A robot's harness loops round the fixed column of its base. The upper run turns with the turntable, ±167°, and sags where it is long. Design the support that it lies on.

Heights are from the column's top face, radii from its axis, and angles from the base's front, anticlockwise from above.

- Column top: a flat ring from radius 80 to 106.
- Reducer body: radius 91, from 4 up. Its screw heads hang down to 14, between radii 94 and 110.
- Turntable skirt: inside radius 151.
- Harness: about 32 thick, centred on radius 133, underside at 13. Its moving clamp sweeps past at 11.5.
- The rolling part of the loop needs the sector from 254° through 0° to 102° free at all heights.

The load is the harness's weight, sliding. Damp, some grease, no lubrication. 300 a year.

The rolling loop leaves 102° to 254° for the tray, so I make it an arc from 105° to 250°. Its inner radius of 95 clears the reducer by 4 mm, and its outer radius of 148 clears the skirt by 3 and supports nearly the whole width of the bundle.

The harness slides over it at every turn of the robot, so I choose acetal, which is slippery when dry and doesn't rust. A plate 8 mm thick leaves 3.5 mm under the passing clamp and is stiff enough for the 42 mm overhang beyond the column. The two outer corners are rounded to 20 in plan, but that doesn't keep the bundle from catching: it runs on and off over the top edges of the two ends, and square edges there would chafe its sleeve as the robot turns. So the top edge has a radius of 3 mm along both ends, round the corners and along the outer rim. The top stays flat out to radius 145, which is 12 beyond the middle of the bundle. The inner rim is left square, because the bundle comes no further in than radius 117.

Four M4 screws on radius 100.5 hold it to the column's rim. Low button heads are needed there, because the reducer's screw heads pass only 6 mm above the plate. The outline is laser cut and the holes are drilled; the 3 mm radius is then run along the edge with a router.

CAD program (build123d, mm):

```python
"""Harness tray. Carries the upper run of the harness where that is long; the loop never rolls into its sector."""

import math
from dataclasses import dataclass
from build123d import *

PITCH = {3: 0.5, 4: 0.7, 5: 0.8, 6: 1, 8: 1.25, 10: 1.5, 12: 1.75}
CLEAR = {3: 3.4, 4: 4.5, 5: 5.5, 6: 6.6, 8: 9, 10: 11}
TRAY_R, TRAY_ANGLES, TRAY_T, TRAY_SCREW_R, TRAY_SCREW_ANGLES = (95, 148), (105, 250), 8, 100.5, (115, 157, 198, 240)
TRAY_EDGE = 3  # radius of the top edge where the harness slides over it


def polar(r, angle):
    return r * math.cos(math.radians(angle)), r * math.sin(math.radians(angle))


def on_z(z, way=1, x=0, y=0):
    return Plane((x, y, z), x_dir=(1, 0, 0), z_dir=(0, 0, way))


def spots(face, points):
    return [face.location * Pos(x, y) for x, y in points]


def turned(profile, face=Plane.XY):
    """A solid of revolution about the face's normal, from (radius, height) or (radius, height, corner radius) points."""
    return Solid.revolve(Plane.XZ * rounded(profile), 360, Axis.Z).moved(face.location)


def rounded(points):
    """A closed outline through (x, y) or (x, y, corner radius) points."""
    face = Face(Wire.make_polygon([p[:2] for p in points]))
    for p in points:
        if len(p) > 2:
            face = face.fillet_2d(p[2], [face.vertices().sort_by_distance((*p[:2], 0))[0]])
    return face if face.normal_at().Z > 0 else -face


@dataclass(frozen=True)
class Holes:
    """Holes that run down from their places. A blind thread is drilled three pitches deeper, and a dowel's seat 2; sink is a counterbore above the place."""
    places: list
    d: float
    depth: float
    kind: str = "through"  # through, reamed or tapped; with a floor: drilled, dowel (reamed), pin (reamed to its floor) or blind (tapped)
    sink: tuple = ()
    fine: float = 0

    @property
    def pitch(self):
        return self.fine or PITCH[self.d]

    @property
    def drill(self):
        return round(self.d - self.pitch + 0.01, 1) if self.kind in ("tapped", "blind") else self.d - 0.2 * (self.kind in ("reamed", "dowel", "pin"))

    @property
    def drilled(self):
        return self.depth + (3 * self.pitch if self.kind == "blind" else 2 * (self.kind == "dowel"))

    def solids(self):
        top = [(self.d / 2, 0), (self.sink[0] / 2, 0), (self.sink[0] / 2, self.sink[1]), (0, self.sink[1])] if self.sink else [(self.d / 2, 1), (0, 1)]
        tip = [(self.drill / 2, -self.drilled), (self.drill / 2, -self.depth)] if self.drilled > self.depth else []
        hole = turned([(0, -self.drilled), *tip, (self.d / 2, -self.depth), *top])
        return [hole.moved(place) for place in self.places]

    def heads(self, grip=0):
        return [place * Pos(0, 0, grip) for place in self.places]

    def threads(self):
        return [{"male": False, "d": self.d, "pitch": self.pitch, "from": list(p.position), "to": list((p * Pos(0, 0, -self.depth)).position)} for p in self.places]


def machine(*features):
    """Cuts seats and holes from the piece that is being built."""
    for feature in features:
        add(feature.solids(), mode=Mode.SUBTRACT)


TRAY_SCREWS = [polar(TRAY_SCREW_R, angle) for angle in TRAY_SCREW_ANGLES]


def pierced(points, d, t, kind="through"):
    return Holes(spots(on_z(t), points), d, t, kind)


TRAY_HOLES = pierced(TRAY_SCREWS, CLEAR[4], TRAY_T)

(inner, outer), (start, end) = TRAY_R, TRAY_ANGLES
with BuildPart() as part:
    with BuildSketch() as tray:
        Circle(outer)
        Circle(inner, mode=Mode.SUBTRACT)
        Polygon((0, 0), *(polar(3 * outer, angle) for angle in (start, (start + end) / 2, end)), align=None, mode=Mode.INTERSECT)
        fillet(tray.vertices().filter_by(lambda v: Vector(v).length > inner + 1), 20)
    extrude(amount=TRAY_T)
    fillet(part.edges().group_by(Axis.Z)[-1].filter_by(lambda e: (e @ 0.5).length > inner + 5), TRAY_EDGE)  # all but the inner rim
    machine(TRAY_HOLES)

result = part.part
```
